Each axis of a camera pan-tilt head is driven through one worm stage, and this is its output wheel. A head has two, so 800 are made a year. Axial positions are from the middle of the teeth, positive toward the position sensor.

- Worm: hardened steel, four starts, right hand, normal module 0.5, pressure angle 20°, lead angle 14°, pitch diameter 8.27 mm. Centres are 22.17 mm apart, and the worm can be set up to 0.3 mm closer; the ratio is 17.5:1.
- Shaft: 6.34 mm, with a 90° dimple at −6.5 mm for an M4 cone-point screw.
- A sleeve, 8.3 mm outside, is pressed in from the sensor side.
- A sensor vane sits on that side's face, held by two M2 screws 7 mm apart, on a line that passes 6.2 mm beside the axis, on the dimple's side.
- Room: 19 mm radius; from −11.6 mm, where the pocket's corners are rounded 10 mm, to +3.8 mm, where the sensor's switch begins above the 0.8 mm vane.
- Torque: 2 N m running, 3 N m peak, 3.9 N m held at rest; greased, at up to 300°/s.

Four starts at 17.5:1 mean 70 teeth, and the worm's module then gives a pitch diameter of 36.07 mm. At 3 N m the teeth carry 3 / 0.01804 = 166 N while sliding on hardened steel, so the wheel is phosphor bronze.

The teeth are 5 mm wide and cut as a plain 14° helical gear, which a standard hob makes. Lapping with its own worm then spreads the contact. I estimate 360 MPa on the flanks at 2 N m; wear is still to be tested.

A hub 18 mm across and 8 mm long lies on the side away from the sensor. It carries the M4 thread clear of the teeth, over the shaft's dimple. The cone point both places the wheel and drives it.

On the sensor side, an 8.28 mm counterbore 4 mm deep takes the sleeve with 0.02 mm of press. Bore, rim and hub are turned in one holding, and the teeth are hobbed on the bore, so all run true.

The model, in CadQuery:

```python
"""Worm wheel. Origin: the middle of the teeth; the hub is at -z."""

import math
import cadquery as cq

LEAD_IN = 0.3
DRILL_POINT = 118
M2 = (2, 0.4, 1.6)
M4 = (4, 0.7, 3.3)
MODULE, PRESSURE, LEAD_ANGLE = 0.5, 20, 14  # in the normal section
TEETH = 70
BACKLASH = 0.04
AXIAL_MODULE = MODULE / math.cos(math.radians(LEAD_ANGLE))
AXIAL_PRESSURE = math.degrees(math.atan(math.tan(math.radians(PRESSURE)) * AXIAL_MODULE / MODULE))
WHEEL_PITCH_D = TEETH * AXIAL_MODULE
DEDENDUM = 1.25 * MODULE
WHEEL_D = WHEEL_PITCH_D + 2 * MODULE
WHEEL_FACE, HUB_D, HUB_LONG = 5, 18, 8
HUB_SCREW_Z = -(WHEEL_FACE + HUB_LONG) / 2
SLEEVE_SUNK = 4
SLEEVE_PRESS = 0.02
BORE = 6.35
INNER_RING_D = 8.3
VANE_SCREW_X = 6.2
VANE_SCREW_PITCH = 7
VANE_SCREWS = [(VANE_SCREW_X, i * VANE_SCREW_PITCH / 2) for i in (-1, 1)]


def tap_drill_depth(thread, depth):
    return depth + 1.6 * thread[1]


def tapped(mouths, z, thread, depth):
    """Blind tapped holes."""
    r, drill_r = thread[0] / 2, thread[2] / 2
    drilled = tap_drill_depth(thread, depth)
    tip = drill_r / math.tan(math.radians(DRILL_POINT / 2))
    tool = (
        cq.Workplane("XZ", origin=(0, 0, z))
        .polyline([(0, 0), (r, 0), (r, -depth), (drill_r, -depth), (drill_r, -drilled), (0, -drilled - tip)])
        .close()
        .revolve(360, (0, 0), (0, 1))
    )
    return cq.Workplane("XY").pushPoints(mouths).eachpoint(tool.val())


def tooth_gap(z):
    """One involute gap of the wheel at height z, turned along the helix."""
    pitch_r = WHEEL_PITCH_D / 2
    base_r = pitch_r * math.cos(math.radians(AXIAL_PRESSURE))
    middle = math.pi / TEETH + z * math.tan(math.radians(LEAD_ANGLE)) / pitch_r

    def involute(r):
        return math.sqrt((r / base_r) ** 2 - 1) - math.acos(base_r / r)

    def flank(r, side):
        angle = middle + side * ((math.pi * AXIAL_MODULE / 2 + BACKLASH) / WHEEL_PITCH_D + involute(r) - involute(pitch_r))
        return r * math.cos(angle), r * math.sin(angle)

    root_r, tip_r = pitch_r - DEDENDUM, pitch_r + DEDENDUM
    return (
        cq.Workplane("XY", origin=(0, 0, z))
        .moveTo(*flank(root_r, -1))
        .threePointArc(flank(pitch_r, -1), flank(tip_r, -1))
        .lineTo(*flank(tip_r, 1))
        .threePointArc(flank(pitch_r, 1), flank(root_r, 1))
        .close()
        .val()
    )


face = WHEEL_FACE / 2
hub_end = -face - HUB_LONG
sleeve_r = (INNER_RING_D - SLEEVE_PRESS) / 2

gap = cq.Solid.makeLoft([tooth_gap(z) for z in (-face - 0.5, 0, face + 0.5)])

wheel = (
    cq.Workplane("XZ")
    .polyline([
        (sleeve_r + LEAD_IN, face), (WHEEL_D / 2, face), (WHEEL_D / 2, -face), (HUB_D / 2, -face),
        (HUB_D / 2, hub_end), (BORE / 2 + LEAD_IN, hub_end), (BORE / 2, hub_end + LEAD_IN),
        (BORE / 2, face - SLEEVE_SUNK), (sleeve_r, face - SLEEVE_SUNK), (sleeve_r, face - LEAD_IN),
    ])
    .close()
    .revolve(360, (0, 0), (0, 1))
)
wheel = wheel.cut(cq.Workplane("YZ", origin=(0, 0, HUB_SCREW_Z)).circle(M4[0] / 2).extrude(HUB_D))
wheel = wheel.cut(tapped(VANE_SCREWS, face, M2, WHEEL_FACE))
# Helical teeth, as hobbed. Lapping with its own worm then sinks a throat 0.15 deep, and the worm is set closer by as much:
# the flanks bear on lines 2.5 long, with 360 MPa on two teeth at 2 N m. That throat is not drawn
wheel = wheel.cut(cq.Workplane("XY").polarArray(0, 0, 360, TEETH).eachpoint(gap))

result = wheel
```
